- Supports one side of a folded satellite panel during launch, and turns the line that ties the panel down.
- Datum: the middle of its place on a flat aluminium wall; z away from the wall, y along the satellite. Sizes in mm.
- The wall is 1.52 thick, with M1.6 threads at x = ±5.5, y = 0.
- The panel's flat aluminium back lies at z = 3.4, reaches out to x = 1.5 and presses with up to about 8 N. Nothing else may touch it.
- The line, 0.3 thick and pulling 8 N, arrives along y at x = 1, close to the wall. At y = −3 it turns up to a notch in the panel's edge.
- Room: x within ±10; a circuit board begins at y = 4.5.
- Random vibration of 4.7 g rms, then vacuum.
- Eight a year.

Two jobs meet here: a pad at an exact height and a turning point for a line. Milling 6061-T6 gives both in one small block.

The pad is 5.6 × 6 mm and 3.4 mm high, the panel's own level. The panel covers 4.3 mm of its width, and 5.4 mm of its length is flat, so under 8 N the pressure is only 0.34 MPa, and strength does not set its size. Left bare, though, it would rub on the aluminium panel in vibration, and the two could gall and stick in vacuum. So the block is hard-anodised after its edges are rounded, with the 3.4 mm measured over the coat.

The line's hole is 1 mm in diameter, runs along y at x = 1, and lies 1 mm above the wall. The line leaves it at the end face, y = −3, right under the notch. Turning through 90° it pulls with 8 × √2 = 11 N, which two M1.6 screws hold easily.

Left sharp from the drill, the hole's mouth could chafe the tight line through in vibration and free the panel too early. Both mouths are rounded to 0.3 mm, which leaves 0.2 mm of metal under them. From the mouth the line runs up the end face to the notch, so the pad's upper edge is rounded to 0.3 mm at both ends too. All four are polished after anodising, because the hard coat comes out rough. Both ends, because the rest on the panel's other side stands turned by 180°.

The screws sit in a 17 × 6 mm foot, 1.8 mm thick. A pan head of 1.3 mm on top reaches 3.1 mm and stays 0.3 mm under the panel.

CAD program (CadQuery, mm):

```python
"""Wing rest. The folded wing lies on its pad, and the line turns through its guide hole. Hard-anodised, with its height measured over the coat."""

import cadquery as cq

CLEAR = {1.6: 1.8, 2: 2.4, 2.5: 2.9, 3: 3.2, 4: 4.5}
AXIS_OUT = 0.5
KNUCKLE_R = 2.9
WING_GAP = AXIS_OUT + KNUCKLE_R
LINE_U = 32
REST_U, REST_W, REST_L, REST_T, REST_PAD, REST_SCREW = 31, 17, 6, 1.8, 5.6, 5.5
GUIDE_D, GUIDE_H, LINE_ROUND = 1, 1, 0.3
GUIDE = (LINE_U - REST_U, 0, GUIDE_H)
UP = (True, True, False)

part = (
    cq.Workplane("XY")
    .rect(REST_W, REST_L)
    .extrude(REST_T)
    .edges("|Z")
    .fillet(1)
    .faces(">Z")
    .workplane(origin=(0, 0, 0))
    .pushPoints([(-REST_SCREW, 0), (REST_SCREW, 0)])
    .hole(CLEAR[1.6])
    .union(cq.Workplane("XY").box(REST_PAD, REST_L, WING_GAP, centered=UP))
    .cut(cq.Workplane("XZ", origin=GUIDE).circle(GUIDE_D / 2).extrude(REST_L, both=True))
)
# The tight line turns over a mouth of the hole and runs up past the pad's upper edge; polished after anodising
part = part.faces("|Y").edges("%CIRCLE or >Z").fillet(LINE_ROUND)

result = part
```
